Keeps dust out between a servo motor's rear casting and its encoder cover.

- The cover is a cross, 92 mm over its arms, which are 42.6 mm wide; the corners between them are cut at 45°, 43.4 mm from the axis.
- The casting's land has nearly the same outer edge. Its inner edge lies 44.2 mm from the axis on three sides and 41.7 mm on the fourth, and 41.6 mm at the cut corners, with 4.5 mm lobes round the screws.
- Four round stops at radius 37.5 mm on the diagonals, 5.4 mm wide at the foot and 1.2 mm high, set the closed gap.
- About 110 °C at full load, traces of grease; a new one is fitted when the cover has been opened.
- 5,000 a year plus spares, at very low cost.

The stops fix the gap at 1.2 mm, so the sheet's thickness alone sets the squeeze: 1.5 mm gives 0.3 mm, or 20%. The screws can then be pulled tight without crushing the rubber.

It is cut from nitrile sheet with a steel-rule die, which is cheap and also serves for spares. Nitrile stands grease; 110 °C is somewhat over its long-term limit and hardens it in time, which is acceptable for a dust seal that is renewed at each opening.

The outer edge follows the cover. The strip is 3.2 mm wide, while the land under it is only 1.8 mm on three sides, so the gasket overhangs inward and a small shift does not uncover the land. Round each screw the strip widens into a lobe with a 5.6 mm hole, which slips over the stop and keeps over 3 mm of rubber about it.

CAD program (build123d, mm):

```python
"""Cover gasket."""

from math import cos, dist, radians, sin, sqrt
from build123d import *

SQUARE = 98.4
RIB_IN = 24.5
CAST_R = 1.5
CORNER_FLAT = 46.6
RIM_INSET = 2.9
COVER_GAP = 0.3
GASKET_T = 1.5
GASKET_W = 3.2
GASKET_HOLE = 5.6
COVER_SCREW_R = 37.5
HALF = SQUARE / 2


def polar(r, angle):
    return r * cos(radians(angle)), r * sin(radians(angle))


def turned(corner, angle):
    """A corner (x, y, ...) turned about the axis."""
    (x, y, *rest), (c, s) = corner, polar(1, angle)
    return (x * c - y * s, x * s + y * c, *rest)


def mirrored(corners):
    """The same run of corners on the other side of the x axis, backward."""
    return [(x, -y, *rest) for x, y, *rest in corners[::-1]]


QUARTERS = (0, 90, 180, 270)
DIAGONALS = (45, 135, 225, 315)
COVER_SCREWS = [polar(COVER_SCREW_R, a) for a in DIAGONALS]


def outline(corners):
    """A face through corners (x, y), rounded where a third number gives a radius."""
    area = sum(a[0] * b[1] - a[1] * b[0] for a, b in zip(corners, [*corners[1:], corners[0]]))
    face = Face(Wire.make_polygon([c[:2] for c in (corners if area > 0 else corners[::-1])]))
    for r in sorted({c[2] for c in corners if len(c) > 2}):
        face = face.fillet_2d(r, [v for v in face.vertices() if any(c[2:] == (r,) and dist(c[:2], (v.X, v.Y)) < 1e-6 for c in corners)])
    return face


def rear_corners(inset, r, boss=0, pad_wall=None):
    """The rear housing's outline, drawn in by inset: four sides between cut-off corners. boss: radius of the lobes round the cover's screws."""
    side, flat, arm, corners = HALF - inset, CORNER_FLAT - inset, RIB_IN - inset, []
    tip = COVER_SCREW_R - boss
    lobe = [turned(c, 45) for c in [(flat, -boss, 1), (tip, -boss, boss - 0.1), (tip, boss, boss - 0.1), (flat, boss, 1)]] if boss else []
    for a in QUARTERS:
        half = [(side, arm, r), (flat * sqrt(2) - arm, arm, CAST_R)]
        if pad_wall and a == 0:  # the casting's thicker fourth side; not used for the gasket
            half = [(HALF - pad_wall, flat * sqrt(2) - HALF + pad_wall, r)]
        corners += [turned(c, a) for c in [*mirrored(half), *half, *lobe]]
    return corners


COVER_CORNERS = rear_corners(RIM_INSET + COVER_GAP, 2)
GASKET_WINDOW = rear_corners(RIM_INSET + COVER_GAP + GASKET_W, 1.5, GASKET_HOLE / 2 + GASKET_W)

with BuildPart() as gasket:
    extrude(outline(COVER_CORNERS), GASKET_T)
    extrude(outline(GASKET_WINDOW), GASKET_T, mode=Mode.SUBTRACT)
    with Locations(*COVER_SCREWS):
        Hole(GASKET_HOLE / 2)

result = gasket.part
```
